- Floor of a furnace cabinet's base. It carries four transformers of 105 kg each and the foot of a switchgear plate.
- Datum: middle of the frame, 2135 × 700 mm outside; x along it, y to the rear.
- It lies on stainless rails 40 wide along all four sides.
- Posts 50 square pass through. Centres: y = -325 at x = -1042.5, 792.5 and 1042.5; y = 325 at x = ±1042.5 and ±347.5.
- Transformers: centres x = -850, -540, -155 and 155, y = 150. Each has four M8 bolts at ±110, ±115, on two feet 260 long in y.
- Switchgear foot: M6 screws at x = -875, -125 and 625, y = -85.
- Mains cable: an M50 gland at x = 545, y = -140.
- There is no access from below for nuts.
- Dry indoor air; 12 a year.

The weight decides the thickness, and the missing access below asks for threads in the sheet itself. I use 4 mm stainless steel 304, laser-cut and tapped: three turns of M8 and four of M6. It welds to a stainless frame without paint.

One transformer weighs 1030 N and stands near the rear rail, so the front rail takes about 266 N. At the front edge of the feet, 330 mm from that rail, the moment is 88 N m. Over a strip 310 mm wide that is 88 000 / (310 × 4² / 6) = 106 MPa, about half the yield stress. The sheet will sag by some millimetres there, which a transformer tolerates.

The blank measures 2115 × 650 mm. It laps the long rails by 15 mm and the end rails by 30, which leaves a ledge for the weld. Seven notches clear the posts by 0.5 mm a side. The gland's hole is 50.5 mm.

The part in OpenSCAD (millimetres):

```openscad
// Furnace floor.

$fn = 96;

function spread(count, pitch, middle = 0) =
    [for (k = [0 : count - 1]) middle + (k - (count - 1) / 2) * pitch];

POST = 50;
FURNACE_L = 2135;
FURNACE_D = 700;
GAUGE_BAY = 200;
REAR_BAY = (FURNACE_L - 4 * POST) / 3;
REAR_POST_X = [for (k = [0 : 3]) -FURNACE_L + k * (REAR_BAY + POST)];
DOORWAY = [POST - FURNACE_L, -2 * POST - GAUGE_BAY];
DOORWAY_MID = (DOORWAY[0] + DOORWAY[1]) / 2;
FRONT_POST_X = [-FURNACE_L, DOORWAY[1], -POST];
FLOOR_T = 4;
FLOOR_X = [10 - FURNACE_L, -10];
FLOOR_Y = [25, FURNACE_D - 25];
POST_GAP = 0.5;  // all round each post

TRANSFORMER_X = [for (post = [REAR_POST_X[0], REAR_POST_X[1]])
                 each spread(2, 310, post + POST + REAR_BAY / 2)];
TRANSFORMER_Y = 500;
TRANSFORMER_BOLT_D = 8;

GEAR_Y = 290;
GEAR_FOOT_Y = GEAR_Y - 25;
GEAR_FOOT_SCREW_D = 6;

MAINS_TERMINALS = 680;
MAINS_WAYS = spread(6, 20);  // L1, L2, L3, N, PE, PE; the building's cable takes the first five below
MAINS_WAY = [DOORWAY_MID + MAINS_TERMINALS + MAINS_WAYS[2], GEAR_Y - 80];
MAINS_HOLE = 50.5;

module post_notch(x, y) {
    translate([x - POST_GAP, y - POST_GAP])
        square(POST + 2 * POST_GAP);
}

// A level sheet, notched round the posts that pass through it.
module floor_sheet() {
    difference() {
        translate([FLOOR_X[0], FLOOR_Y[0]])
            square([FLOOR_X[1] - FLOOR_X[0], FLOOR_Y[1] - FLOOR_Y[0]]);
        for (x = FRONT_POST_X) post_notch(x, 0);
        for (x = REAR_POST_X) post_notch(x, FURNACE_D - POST);
    }
}

module transformer_holes() {
    for (x = TRANSFORMER_X, u = spread(2, 220), v = spread(2, 230))
        translate([x + u, TRANSFORMER_Y + v])
            circle(d = TRANSFORMER_BOLT_D);
}

module gear_foot_holes() {
    for (x = spread(3, 750, DOORWAY_MID))
        translate([x, GEAR_FOOT_Y])
            circle(d = GEAR_FOOT_SCREW_D);
}

module furnace_floor() {
    linear_extrude(FLOOR_T)
        translate([FURNACE_L / 2, -FURNACE_D / 2])
            difference() {
                floor_sheet();
                transformer_holes();
                gear_foot_holes();
                translate(MAINS_WAY) circle(d = MAINS_HOLE);
            }
}

furnace_floor();
```
